The camera frame hangs from the pan drive and must swing right round beneath fixed rail hangers. Your part connects drive and frame. Datum: the lower face of the drive's bearing, whose inner ring is 25 mm in bore and 28.8 mm outside.

Inside the bore a hub ends 1.7 mm above the datum. The ring has to be clamped between that hub's shoulder and your part. Four M3 screws on the diagonals at 9.25 mm radius come up from the frame, pass through everything and pull into the motor. A 9.6 mm sleeve with leads runs down the axis.

The frame has a spigot 24.96 mm across and 1.5 mm long, with a 28.5 mm shoulder round it. Where it swings under the hangers, its highest point is 4.9 mm below that shoulder. The hangers reach 11.9 mm below the datum; keep at least 5 mm clear. Load at 2 g: 47 N. 200 a year.

The length comes first. Under the hangers the frame's highest point must lie at least 16.9 mm below the datum, and it already sits 4.9 mm below its own shoulder, so the neck has to be 12 mm or more. I make it 15 mm, which leaves 8 mm under the hangers.

It is turned from 6061-T6, because both ends must be concentric. The upper spigot is 24.96 mm across and 1.5 mm long. It centres in the ring and stops 0.2 mm short of the hub, so that the 28.5 mm shoulder bears on the inner ring and clamps it. That shoulder stays within the ring's 28.8 mm.

The lower end has a 25 mm recess, 2 mm deep, for the frame's spigot, again with room at the bottom so that the shoulders meet. A 12 mm bore passes the sleeve. Four 3.2 mm holes take the screws, which need no thread here. At 47 N the section is barely loaded.

The model, in build123d:

```python
"""Pan neck. z points down from the mounting face of the drive's motor; the datum, the bearing's lower face, lies at z = 34.6."""

import math
from build123d import *

LEAD_IN = 0.3
CLAMP_H = 25  # between the drive's two plates
CLAMP_HOLE = 3.2
CAGE_T = 2
CAGE_FACE = CLAMP_H + CAGE_T
GM_SHAFT = 12
BEARING = (25, 37, 7)  # 6805
RING_FLOAT = 0.6  # each way, of the outer ring in its H7 cup: the motor alone sets the shaft lengthways
SHOULDER_D = 28.5
SPIGOT = 1.5
SPIGOT_D = BEARING[0] - 0.04
HUB_BOLT_R = 9.25
RING_Z = CAGE_FACE + RING_FLOAT
RING_FACE = RING_Z + BEARING[2]
NECK_L = 15
NECK_RECESS = SPIGOT + 0.5
DOWN = (Align.CENTER, Align.CENTER, Align.MAX)


def polar(r, angle):
    return r * math.cos(math.radians(angle)), r * math.sin(math.radians(angle))


def square(r):
    """Four holes on the diagonals, at radius r."""
    return [polar(r, 45 + 90 * k) for k in range(4)]


def through(places, d):
    """Holes along z through the part that is being built."""
    with Locations(*places):
        Cylinder(d / 2, 200, mode=Mode.SUBTRACT)


def lathe(*points):
    """Half section (radius, z) of a turned shape."""
    with BuildSketch(Plane.XZ, mode=Mode.PRIVATE) as half:
        with BuildLine():
            Polyline(*points, close=True)
        make_face()
    return half.sketch


def spigot(to):
    """Enters the bearing's inner ring and bears on its face."""
    return lathe((0, RING_FACE - SPIGOT), (SPIGOT_D / 2 - LEAD_IN, RING_FACE - SPIGOT), (SPIGOT_D / 2, RING_FACE - SPIGOT + LEAD_IN), (SPIGOT_D / 2, RING_FACE), (SHOULDER_D / 2, RING_FACE), (SHOULDER_D / 2, to), (0, to))


with BuildPart() as neck:
    revolve(spigot(RING_FACE + NECK_L), Axis.Z)
    with Locations((0, 0, RING_FACE + NECK_L)):
        Cylinder(BEARING[0] / 2, NECK_RECESS, align=DOWN, mode=Mode.SUBTRACT)
    through([(0, 0)], GM_SHAFT)
    through(square(HUB_BOLT_R), CLAMP_HOLE)

result = neck.part
```
